When the operator pushes the left wing onto the drone, its elevon must connect to a servo in the body without any plug or tool. This piece is the elevon's side of that connection.

Datum: the hinge axis, with s outboard from the body's face. The servo turns a 10 mm round coupling about this axis. The coupling has a slot 3 mm wide right across its end, starting at s -0.2 with its floor at s -6. The elevon is foam, with a 35 mm chord and a nose 12 mm thick, and begins at s 30. A carbon tube of 4 mm runs along it from s 4, 9.5 mm behind the axis and 5.7 below it; it should take most of the torque. The axis runs along the elevon's top front edge. The wing ends just ahead of it, with a recess for a hub that is open at the top and reaches 6 mm ahead of the axis, 6 mm below it and out to s 6.

Peak torque is 0.4 N m, either way, through 25 degrees each side. The connection gets wet and dusty and is made hundreds of times. 1,500 a year.

The slot fixes the drive: a blade 3 mm thick, which I make 9 mm wide and let reach to s -5.5, half a millimetre short of the floor. It tapers slightly and has a 0.6 mm chamfer, so it finds the slot as the wing slides in. At 0.4 N m its torsional stress is about 20 MPa. Moulded PA6 stands that and tolerates knocks when the wing is off.

Behind the blade a 10 mm hub joins a body with the elevon's own section, which fills the space to s 30. The carbon tube is bonded for 26 mm into a bore that is 4.1 mm at its floor and widens slightly outward, where the full torque puts only 0.6 MPa on the glue.

A solid block of this size would sink as it cools. Two pockets core it from the outboard end, with 0.5 degree draft and a 2 mm floor, and the foam elevon closes them when it is bonded on.

CAD program (build123d, mm):

```python
"""Left horn, mirrored from the right one. x runs aft from the hinge axis and s outboard along -y; z = 0 is the elevon's top face, 0.1 above the axis."""

import math
from bisect import bisect
from build123d import *

DRAFT = 1
BOND = 0.1
EDGE = 3.6  # trailing edge
BEVEL = 14
HINGE_GAP = 0.8
ELEVON_ROWS = [(28, 35), (70, 46), (115, 61), (440, 57)]  # s, chord
ELEVON_THICK = [(0, 12.4), (500, 10.4)]
FILM = (24, 19, 0.19)
HORN_START, HORN_END, HORN_HUB = 0.6, 30, 10
HORN_POCKETS = [[(2.4, -1.6), (6, -1.6), (6, -10), (4.5, -10.4)], [(13, -1.6), (28, -1.6), (28, -3.6), (13, -8)]]
BLADE = (9, 3, 5.5)  # width, thickness, length
TORQUE_ROD, TORQUE_X, TORQUE_Z = (4, 3, 340), 9.5, -5.8


def slope(degrees):
    return math.tan(math.radians(degrees))


def ramp(rows, x):
    i = min(max(bisect([r[0] for r in rows], x), 1), len(rows) - 1)
    (a, p), (b, q) = rows[i - 1], rows[i]
    return p + (q - p) * (x - a) / (b - a)


def rounded(corners, z, grow=0.0, radius=0.0):
    """An outline at height z through corners (x, y) or (x, y, radius), moved outward by grow."""
    at = [Vector(c[0], c[1], z) for c in corners]
    turn = math.copysign(1, sum(a.cross(b).Z for a, b in zip(at, at[1:] + at[:1])))
    ends = []
    for k, corner in enumerate(corners):
        a, b = (at[k] - at[k - 1]).normalized(), (at[(k + 1) % len(at)] - at[k]).normalized()
        angle = math.atan2(a.cross(b).Z, a.dot(b))
        point = at[k] + (a + b).normalized().cross(Vector(0, 0, turn)) * grow / math.cos(angle / 2)
        r = corner[2] if len(corner) > 2 else radius
        r = r and max(r + grow * math.copysign(1, angle * turn), 0.2)
        run = r * math.tan(abs(angle) / 2)
        ends.append((point - a * run, a, point + b * run))
    edges = []
    for (start, way, end), (onward, _, _) in zip(ends, ends[1:] + ends[:1]):
        edges += ([Edge.make_tangent_arc(start, way, end)] if start != end else []) + [Edge.make_line(end, onward)]
    return Wire(edges)


def prism(corners, z, reach, draft=DRAFT, radius=0.0, grow=0.0):
    """From the outline at z to the height reach (or to two heights), narrowing by draft degrees; a negative draft widens."""
    levels = sorted({z, *(reach if isinstance(reach, tuple) else (reach,))})
    return Solid.make_loft([rounded(corners, h, grow - abs(h - z) * slope(draft), radius) for h in levels], ruled=True)


def rod(a, b, d, draft=0.0):
    """A round of diameter d at a that runs to b, narrowing by draft degrees."""
    plane, length = Plane(Vector(a), z_dir=Vector(b) - Vector(a)), (Vector(b) - Vector(a)).length
    return Solid.make_cone(d / 2, d / 2 - length * slope(draft), length, plane) if draft else Solid.make_cylinder(d / 2, length, plane)


def elevon_section(s, chord, inset=0.0):
    nose, thick = HINGE_GAP / 2, ramp(ELEVON_THICK, s)
    corners = [(nose + inset, -inset), (chord - inset, -inset), (chord - 0.4 - inset, inset - EDGE + 0.4), (nose + thick * slope(BEVEL) + inset, inset - thick)]
    return Wire.make_polygon([(x, s, z) for x, z in corners])


def make_right_horn():
    axis, start = -FILM[2] / 2, HORN_START
    with BuildPart() as horn:
        add(Solid.make_loft([elevon_section(start, ELEVON_ROWS[0][1] + 0.3, -0.1), elevon_section(HORN_END, ELEVON_ROWS[0][1] + 0.3, 0.2)], ruled=True))
        add(rod((0, start, axis), (0, start + 4, axis), HORN_HUB, DRAFT))
        with BuildSketch(Plane.XZ.offset(-start)):  # blade that enters the coupling
            with Locations((0, axis)):
                Rectangle(BLADE[0], BLADE[1])
        extrude(amount=BLADE[2] + start, taper=0.5)
        chamfer(horn.faces().sort_by(Axis.Y)[0].edges(), 0.6)
        add(rod((TORQUE_X, 4, TORQUE_Z), (TORQUE_X, HORN_END + 1, TORQUE_Z), TORQUE_ROD[0] + BOND, -0.5), mode=Mode.SUBTRACT)
        add([Rot(90, 0, 0) * prism(pocket, -start - 2, -HORN_END - 1, -0.5, 0.5) for pocket in HORN_POCKETS], mode=Mode.SUBTRACT)
    return horn.part


make = make_right_horn

with BuildPart() as piece:
    add(make())
    mirror(about=Plane.XZ, mode=Mode.REPLACE)

result = piece.part
```
